- Job: right front landing leg of a 71 g toy quadcopter, which stands on two front legs and one at the tail.
- Mounting: a rail on the body, its flat underside 30.6 mm from the aircraft's middle plane. A slot 5.3 mm long (fore and aft) and 1.8 mm wide goes straight up through the rail, which is of ABS and 3.5 mm thick.
- Ground clearance: the front motor's housing hangs 13.1 mm below the rail's underside and must not touch the floor at rest.
- Stance: the feet should stand wider than the rails, so that a sideways landing doesn't tip the aircraft.
- Load: a fall of 1 m, 0.7 J, possibly on this leg alone.
- The joint is permanent, and the assembly bench has cement and simple jigs.
- 100,000 a year of this hand.

The leg is a flat plate of injection-moulded thermoplastic polyurethane (TPU) of about 95 Shore A, 2.4 mm thick measured level. A solvent cement that dissolves both plastics, such as one with tetrahydrofuran, bonds it to the ABS rail. The leg reaches 14.2 mm below the rail, which leaves the motor housing 1.1 mm off the floor. That is little, and a hard landing may use it up.

To widen the stance the plate leans outward by 19 degrees, so the foot stands 14.2 x tan 19° = 4.9 mm further out than the rail. The tenon stays upright, because the slot is. It is 5.2 x 1.7 mm, leaving a film of cement all round, and 3.3 mm long, so it ends just inside the rail's top. Its tip is chamfered to find the slot.

In side view the leg is 11 mm wide at the rail, where a blow on the foot bends it most, and 8.6 mm at the sole. A long window turns it into a V and saves weight. The edges are bevelled by 0.3 mm, and a small toe points forward.

The material is soft because in ABS, like the rail, the leg is too weak for a fall of 1 m on it alone. The floor pushes up 4.9 mm outside the tenon, whose section modulus is 5.2 x 1.7² / 6 = 2.5 mm³, so at ABS's 40 MPa it yields at about 20 N. To stop 0.7 J with 20 N takes 35 mm, and the leg is only 14.2 mm high: in ABS it bends for good or snaps. Polyurethane folds away, leaves the rest of the blow to the body and springs back. At rest it sags by a few tenths of a millimetre at most, within the 1.1 mm. The left leg is this one's mirror image, so its designer is asked for the same material.

The part in build123d (millimetres):

```python
"""Right leg, moulded in TPU of about 95 Shore A, where it stands on the aircraft: x runs aft, y to the right from the middle plane, and z up from the floor. The rail's underside is at z = 14.2."""

import math
from build123d import *

DRAFT = 1.0  # degrees
LEG_T, LEG_TOP, LEG_Y, LEG_SPLAY, LEG_BEVEL = 2.4, 14.2, 30.6, 19, 0.3
LEG = [(-48.4, LEG_TOP), (-50.2, 2.2), (-53.2, 1.8), (-53.9, 2.9), (-55.3, 2.5), (-54.6, 0), (-46, 0), (-37.4, LEG_TOP)]
LEG_WINDOW = [(-46.6, 12.7), (-48, 2.6), (-47, 2.6), (-40.9, 12.7)]
LEG_TENON = (-47.6, -42.4, 1.7, LEG_TOP + 3.3)  # from, to, thickness and the height of its tip


def inset(points, by):
    """A closed outline moved inward, with mitred corners."""
    turn = math.copysign(1, sum(a[0] * b[1] - b[0] * a[1] for a, b in zip(points, points[1:] + points[:1])))
    moved = []
    for a, b, c in zip(points[-1:] + points[:-1], points, points[1:] + points[:1]):
        m, n = (Vector(p[1] - q[1], q[0] - p[0]).normalized() * turn for p, q in ((a, b), (b, c)))
        p = Vector(b) + (m + n) * (by / (1 + m.dot(n)))
        moved.append((p.X, p.Y))
    return moved


def lean(height, draft=DRAFT):
    return abs(height) * math.tan(math.radians(draft))


def oblong(x0, x1, y0, y1):
    return [(x0, y0), (x1, y0), (x1, y1), (x0, y1)]


def drafted(points, z0, z1, draft=DRAFT):
    """An outline drawn from z0 to z1, narrowing by the draft as it goes."""
    ends = [(points, z0), (inset(points, lean(z1 - z0, draft)), z1)]
    return Solid.make_loft([Wire.make_polygon([(x, y, z) for x, y in ring]) for ring, z in ends], ruled=True)


def tenon(sizes, y, foot):
    """A leg's flat tenon, with a lead-in at its tip."""
    x0, x1, thickness, tip = sizes
    with BuildPart() as part:
        add(drafted(oblong(x0, x1, y - thickness / 2, y + thickness / 2), foot, tip, 0))
        chamfer(part.edges().group_by(Axis.Z)[-1], 0.3)
    return part.part


def splayed(points, half, bevel):
    """A leg's outline, drawn out to both sides of its leaning middle plane, and moved in by the bevel at both faces."""
    def ring(shape, dy):
        return Wire.make_polygon([(x, LEG_Y + lean(LEG_TOP - z, LEG_SPLAY) * math.copysign(1, LEG_TOP - z) + dy, z) for x, z in shape])

    face, flat = inset(points, bevel), LEG_T / 2 - LEG_BEVEL
    return Solid.make_loft([ring(face, -half), ring(points, -flat), ring(points, flat), ring(face, half)], ruled=True)


with BuildPart() as leg:
    add(splayed(LEG, LEG_T / 2, LEG_BEVEL))
    add(splayed(LEG_WINDOW, LEG_T / 2 + 0.1, -LEG_BEVEL), mode=Mode.SUBTRACT)
    add(tenon(LEG_TENON, LEG_Y, LEG_TOP - 0.5))

result = leg.part
```
